A steering post turns the foam rudder of a model airplane; this small part connects them. Datum: post axis, with z 0 at the rudder's foot; y aft.

- Post: 3.5 mm in diameter, with two flats 2.2 mm apart facing sideways. It ends at z 6.
- Rudder foot: foam 4.0 mm thick, from y 3.2 to 11, upward from z 0. Over the post the foam starts at z 7.
- The fin leaves 5 mm of room ahead of the axis.
- Torque up to 16 mN·m, both ways, with no free play on the post.
- The socket is glued to the rudder, but must pull off the post when the tail is changed.
- 20,000 a year.

No play and yet removable means a light press fit. The bore clears the post, at 3.6 mm round and 2.4 mm across the flats, and grips it only on four sharp ribs at its upper end: two on each flat, 1.1 mm ahead of and behind the axis, and 2.14 mm apart across the bore. They are 2.2 mm long, of which the post's chamfered end leaves 2 mm in touch, and are sloped below to lead the post in. A 0.3 mm chamfer below starts the bore on the post.

ABS glues well, but a bore that copies the post, 0.06 mm tighter all round, is far from a light fit, and does not come off without tearing the rudder. The collar is then stretched by 0.06 / 3.44 = 1.7%, close to yield, and grips with about 16 MPa (reckoned as a round ring); on 53 mm² at a friction of 0.3 that takes about 250 N to pull off, while the foam under the glue tears at about 94 × 0.4 = 38 N. Crushed by 0.03 mm, each rib presses with about 13 N, so the socket pulls off at about 4 × 13 × 0.3 = 16 N and still holds 2 × 13 × 1.1 = 29 mN·m, as only two of the ribs resist a turn either way. Moulded posts and bores vary by as much as that crush, so at the mould's first trial the ribs must be fitted to moulded posts, to be crushed by 0.02 to 0.05 mm each: at the least they press with about 8.7 N and hold 2 × 8.7 × 1.1 = 19 mN·m, at the most with about 22 N and pull off at 4 × 22 × 0.3 = 26 N. The piece is injection moulded, parted half way up. The ribs run out at the top, so that one core, drawn downward, forms the whole bore.

The collar is 6.2 mm in diameter, which leaves about 1.3 mm of wall at the thinnest place and stays inside the room ahead. It is 6 mm high, the full length of post available.

Soft foam cannot take the torque on a small spot, so two cheeks 1.2 mm thick run back to y 11. They hold the foot between them on about 2 × 7.8 × 6 = 94 mm² of glue.

The part in CadQuery (millimetres):

```python
"""Rudder socket. Glued on the rudder's foot; it is pushed tight onto the flats of the post, and has no play there."""

import cadquery as cq

WALL = 1.2
TAIL_T = 4
POST_D = 3.5
POST_FLATS = 2.2
POST_TOP = 50.5
SOCKET_Z, SOCKET_D, SOCKET_L, SOCKET_TIGHT = 44.5, 6.2, 11, 0.06  # tight across the ribs only
ROUND_PLAY, FLATS_PLAY = 0.1, 0.2  # elsewhere the bore clears the post by so much
RIB_Y, RIB_L, RIB_LEAD = 1.1, 2.2, 0.4  # crush ribs; the post's chamfered end leaves 2 of their length in touch


def both_sides(points):
    return [*points, *[(-x, y) for x, y in points[::-1]]]


top, crest = POST_TOP - SOCKET_Z, (POST_FLATS - SOCKET_TIGHT) / 2

socket = (
    cq.Workplane("XY")
    .polyline(both_sides([(SOCKET_D / 2, 0), (TAIL_T / 2 + WALL, SOCKET_D / 2 - 0.8), (TAIL_T / 2 + WALL, SOCKET_L), (TAIL_T / 2, SOCKET_L), (TAIL_T / 2, SOCKET_D / 2)]))
    .threePointArc((0, -SOCKET_D / 2), (SOCKET_D / 2, 0))
    .close()
    .extrude(top)
)
bore = (
    cq.Workplane("XY")
    .circle((POST_D + ROUND_PLAY) / 2)
    .extrude(top)
    .intersect(cq.Workplane("XY").rect(POST_FLATS + FLATS_PLAY, 4).extrude(top))
)
socket = socket.cut(bore)
socket = socket.newObject(socket.faces("<Z").val().innerWires()).edges().chamfer(0.3)

for side, y in both_sides([(1, -RIB_Y), (1, RIB_Y)]):  # each rib slopes out of the bore's flat, to lead the post in
    sections = [
        cq.Wire.makePolygon(
            [cq.Vector(side * x, y, z), cq.Vector(side * (x + 0.3), y - 0.3, z), cq.Vector(side * (x + 0.3), y + 0.3, z)],
            close=True,
        )
        for z, x in ((top - RIB_L - RIB_LEAD, (POST_FLATS + FLATS_PLAY) / 2 + 0.02), (top - RIB_L, crest), (top, crest))
    ]
    socket = socket.union(cq.Workplane(obj=cq.Solid.makeLoft(sections, True)))

result = socket
```
